The last wheel but one in a servo's gear train passes 0.78 N·m at peak, at up to 200 rpm, to the pinion it sits on. Shock from the output comes back through it.

Heights from its lower face: the pinion's seat runs from 0 to 2.7, with 13 teeth, module 0.4, shift +0.25, turned to 5.42 mm across and hardened. The driving pinion is 9 mm away, from −0.5 to 2.7, with 12 teeth, module 0.3, 20°, shift +0.3. We want 4:1.

Space is tight. On the opposite side, 11 mm from the axis, stands a 6.8 mm shaft collar. A large wheel turns underneath with its top at −0.5, and its shaft's toothed end reaches −0.3. A bearing hangs overhead at 3.0. Greased; 100,000 a year.

Four to one from 12 teeth gives 48. With −0.3 shift the wheel is 14.82 mm over its tips and passes the shaft collar with 11 − 3.4 − 7.41 = 0.19 mm to spare, so a larger wheel isn't possible.

Strength therefore comes from width and material. The teeth carry 0.78 / 0.0072 = 108 N. At 2.5 mm width that is about 108 / (2.5 × 0.3) × 3 = 430 MPa at the root, beyond brass. The wheel is 16MnCr5, hobbed and case-hardened. The 2.5 mm leaves 0.5 mm below the bearing.

The bore is broached to match the pinion's 13 teeth, 5.4 mm across. Its press is only 0.02 mm: both pieces are hard, so little of the squeeze is absorbed, and the teeth already transmit the torque. Both faces are flat, which lets them be ground after hardening.

CAD program (CadQuery, mm):

```python
"""Third wheel."""

import math
import cadquery as cq

STAGES = [(0.3, 10, 50, 0.35, 0.03), (0.3, 12, 48, 0.35, 0.03), (0.3, 12, 48, 0.3, 0.015), (0.4, 13, 42, 0.25, 0.015)]
PRESSURE_ANGLE = 20
PINIONS = [(module, teeth, shift, backlash) for module, teeth, _, shift, backlash in STAGES]
WHEELS = [(module, teeth, -shift, backlash) for module, _, teeth, shift, backlash in STAGES]
STUBS = {1: PINIONS[1], 2: PINIONS[2], 3: PINIONS[3], 4: (0.3, 26, 0, 0)}  # the teeth that carry each wheel
STUB_D = {1: 3.8, 2: 3.8, 3: 5.4, 4: 7.9}  # broached bore of each wheel, over its teeth
STUB_PILOT = {1: 3.1, 2: 3.1, 3: 4.5, 4: 7.1}
OUT_FACE = 4.2
WHEEL_T = {1: 1, 2: 1.7, 3: 2.5, 4: OUT_FACE}  # thickness at the bore


def polar(radius, angle):
    return radius * math.cos(angle), radius * math.sin(angle)


def tip_d(gear):
    module, teeth, shift, _ = gear
    return module * (teeth + 2 + 2 * shift)


def flank(gear, across=None):
    """Radius and half angle of a tooth at its root, where its involute starts, half way up and at its tip."""
    module, teeth, shift, backlash = gear
    alpha, pitch = math.radians(PRESSURE_ANGLE), module * teeth / 2
    base, root, tip = pitch * math.cos(alpha), pitch + module * (shift - 1.25), (across or tip_d(gear)) / 2
    thick = module * (math.pi / 2 + 2 * shift * math.tan(alpha)) - backlash

    def half(radius):
        roll = math.acos(min(base / radius, 1))
        return thick / (2 * pitch) + math.tan(alpha) - alpha - math.tan(roll) + roll

    start = max(base, root)
    return [(r, half(r)) for r in (root, start, (start + tip) / 2, tip)]


def toothed(gear, across=None):
    """Outline of an involute spur gear with a tooth on +x; across cuts the teeth down to that diameter."""
    root, start, middle, tip = flank(gear, across)
    step = 2 * math.pi / gear[1]
    outline = cq.Workplane("XY").moveTo(*polar(root[0], -root[1]))
    for at in (k * step for k in range(gear[1])):
        if start[0] > root[0]:
            outline = outline.lineTo(*polar(start[0], at - start[1]))
        outline = (
            outline.threePointArc(polar(middle[0], at - middle[1]), polar(tip[0], at - tip[1]))
            .threePointArc(polar(tip[0], at), polar(tip[0], at + tip[1]))
            .threePointArc(polar(middle[0], at + middle[1]), polar(start[0], at + start[1]))
        )
        if start[0] > root[0]:
            outline = outline.lineTo(*polar(root[0], at + root[1]))
        outline = outline.threePointArc(polar(root[0], at + step / 2), polar(root[0], at + step - root[1]))
    return outline.close()


def stub_bore(n):
    """The toothed bore of wheel n."""
    pilot = cq.Workplane("XY").circle(STUB_PILOT[n] / 2).extrude(WHEEL_T[n])
    return toothed(STUBS[n], STUB_D[n]).extrude(WHEEL_T[n]).union(pilot)


n = 3

result = toothed(WHEELS[n - 1]).extrude(WHEEL_T[n]).cut(stub_bore(n))
```
